Wires cross a robot's wrist joint through its hollow motor shaft. They need a lining that turns with the joint's output while the shaft spins round it at about 3,000 rpm.

Measure along the axis from the output flange's inner face, positive toward the electronics. The flange has a 12.00 mm bore from 0 down to a step at −5.5, and must drive the part without slip. A grease seal in the shaft, for a 12 mm track, runs from 5.5 to 8.5. A ball bearing, 12 mm bore, steadies the far end from 67.3 to 71.3. An encoder hub slides over the end and rests on it at 81.2; its M2 set screw bears at 78.8 and must not raise a burr under the hub. The shaft's bore is 13 mm. Harness plugs that pass a 10 mm hole must go through. Grease on one side, dry electronics on the other. Yearly need: 1,500.

Between the 10 mm that the plugs need and the 12 mm seats there is room for a 1 mm wall, so the part is a thin steel tube, 86.7 mm long. I turn it from 304 stainless and grind the outside.

The first 5.5 mm is 12.03 mm across and presses into the flange, against its step. The rest is 11.98 mm, so that bearing and seal slide on from the far end without force; it also leaves 0.5 mm all round inside the spinning shaft. The seal's lip rubs at about π × 0.012 × 50 = 1.9 m/s, which would wear plain 304, so the track is hard chromed.

At the far end a flat, 0.3 mm deep and 4.2 mm long, takes the set screw. Any burr stays below the round, and the hub still comes off. Both outer ends are chamfered for assembly.

The part in CadQuery (millimetres):

```python
"""Small cable tube. The flange's inner face, from which the brief measures, lies at z = -61.5; z rises toward the electronics."""

import cadquery as cq

EDGE = 0.5
BOARD = 1.6
HEAD_GAP = 1.3
GRIP_SHANK = 2
HUB_PRESS, TUBE_PLAY, TUBE_FLAT = 0.03, 0.02, 0.3  # the brake hub's and the cable tube's press; the tube in its bearing, and its flat


class SMALL:
    """Axes 4 to 6."""
    # size 17 strain wave gear with its crossed roller bearing
    spline_top, spline_t = -55, 6.5
    web, hub = 4.5, 3
    # frameless motor and its shaft
    tube = (12, 10)
    # spring-applied disc brake and its hub
    neck_top = 8.3
    # encoders and drive board
    magnet = (21, 29, 1.5)


s = SMALL
s.spline_z = s.spline_top - s.spline_t
s.out_z = s.spline_z - s.web
s.hub_top = s.neck_top + s.magnet[2]
s.head_z = s.hub_top + HEAD_GAP
s.collar_z = s.head_z + BOARD + HEAD_GAP + s.magnet[2]
s.tube_z, s.tube_top = s.out_z - s.hub + GRIP_SHANK, s.collar_z + 4.2


def cable_tube(s):
    """Pressed into the output flange; the rest is ground for the bearing at its far end and for the seal, whose track is hard chromed."""
    bore, seat, r = s.tube[1] / 2, (s.tube[0] + HUB_PRESS) / 2, (s.tube[0] - TUBE_PLAY) / 2
    return (
        cq.Workplane("XY", origin=(0, 0, s.tube_z))
        .circle(seat).extrude(s.spline_z - s.tube_z)
        .faces("<Z").edges().chamfer(0.3)
        .faces(">Z").workplane()
        .circle(r).extrude(s.tube_top - s.spline_z)
        .faces(">Z").edges().chamfer(EDGE)
        .faces(">Z").workplane()
        .hole(2 * bore)
    )


def tube_flat(s):
    """The lower edge of the flat on which the encoder hub's set screw bears."""
    return (TUBE_FLAT - s.tube[0] / 2, 0, s.collar_z)


flat = (
    cq.Workplane("XY", origin=tube_flat(s))
    .center(-0.5, 0)
    .rect(1, s.tube[0])
    .extrude(s.tube_top - s.collar_z)
)

result = cable_tube(s).cut(flat)
```
